Inside the root of a drone's wing, behind a 3 mm plywood rib, an M8 by 1 stud must be screwed in and out to set how far it projects, then locked with a thin nut on a 16 mm washer from the other side of the rib. What is needed is the threaded piece behind the rib, which must not turn with the stud and must take a 70 N pull along it. From the stud's axis, a carbon tube 14 mm across passes through the rib 24 mm aft and 1 mm lower and has to stay free to slide lengthwise as the wing warms; at the tube the wing is 22 mm high inside, and 34 mm aft of the stud's axis a foam core begins. The place can't be reached once the wing is closed, and 300 are made a year.

A loose nut would spin out of reach inside the closed wing. The tube beside it gives an anchor, so the nut becomes a plate with a second eye round the tube, and can't turn. Glue, kept clear of the eye, holds it to the rib, or it could slide away along the tube when the stud is out.

That eye is 14.3 mm, so the tube can still slide. The plate is 21 mm wide with round ends, nearly the 22 mm available, and leaves 3.3 mm of metal above and below the eye. Fully round, its aft end would reach 34.5 mm from the stud's axis, 0.5 mm into the foam. That end is therefore cut flat at 33.5 mm, which still leaves over 2 mm of metal behind the eye.

Aluminium 6 mm thick gives the fine thread six turns. The 70 N pull is very little for them. The thickness also gives the locking nut a firm face to clamp the rib against. The plywood between them still takes the whole clamp, which the washer spreads on the nut's side.

The outline and the eye are laser-cut. The thread's hole is then drilled and tapped in a jig, because a laser-cut edge is a poor start for a fine thread. The part lies dry inside the wing and stays uncoated.

The part in FreeCAD (millimetres):

```python
"""Stud plate. The stud's nut, about its axis behind the root rib, with x aft and y up: its eye round the carbon tube (the rear socket) keeps it from turning."""

import FreeCAD as App
import Part
from FreeCAD import Vector

SLIDING = 0.3  # play in sintered and laser-cut bores
REAR_AT = (580, 5.5, 0)
REAR_SOCKET_D = 14
STUD_AT = (556, 6.5, 0)
STUD_D = 8
STUD_PLATE_THICK, STUD_PLATE_WIDE = 6, 21
STUD_PLATE_END = 33.5  # aft of the stud's axis; the foam core begins at 34

eye = Vector(*REAR_AT) - Vector(*STUD_AT)
bottom = Vector(0, 0, -STUD_PLATE_THICK / 2)

# outline round the stud and the eye
along = Vector(eye).normalize() * (STUD_PLATE_WIDE / 2)
across = Vector(-along.y, along.x, 0)
outline = Part.Wire([
    Part.Arc(across, along * -1, across * -1).toShape(),
    Part.LineSegment(across * -1, eye - across).toShape(),
    Part.Arc(eye - across, eye + along, eye + across).toShape(),
    Part.LineSegment(eye + across, across).toShape(),
])
outline.translate(bottom)
plate = Part.Face(outline).extrude(Vector(0, 0, STUD_PLATE_THICK))

# cuts the aft end flat
aft = Part.makeBox(STUD_PLATE_WIDE, 2 * STUD_PLATE_WIDE, STUD_PLATE_THICK,
                   Vector(STUD_PLATE_END, -STUD_PLATE_WIDE, -STUD_PLATE_THICK / 2))
plate = plate.cut(aft)
plate = plate.cut(Part.makeCylinder(STUD_D / 2, STUD_PLATE_THICK, bottom))
plate = plate.cut(Part.makeCylinder((REAR_SOCKET_D + SLIDING) / 2, STUD_PLATE_THICK, eye + bottom))

result = plate
Part.show(result)
```
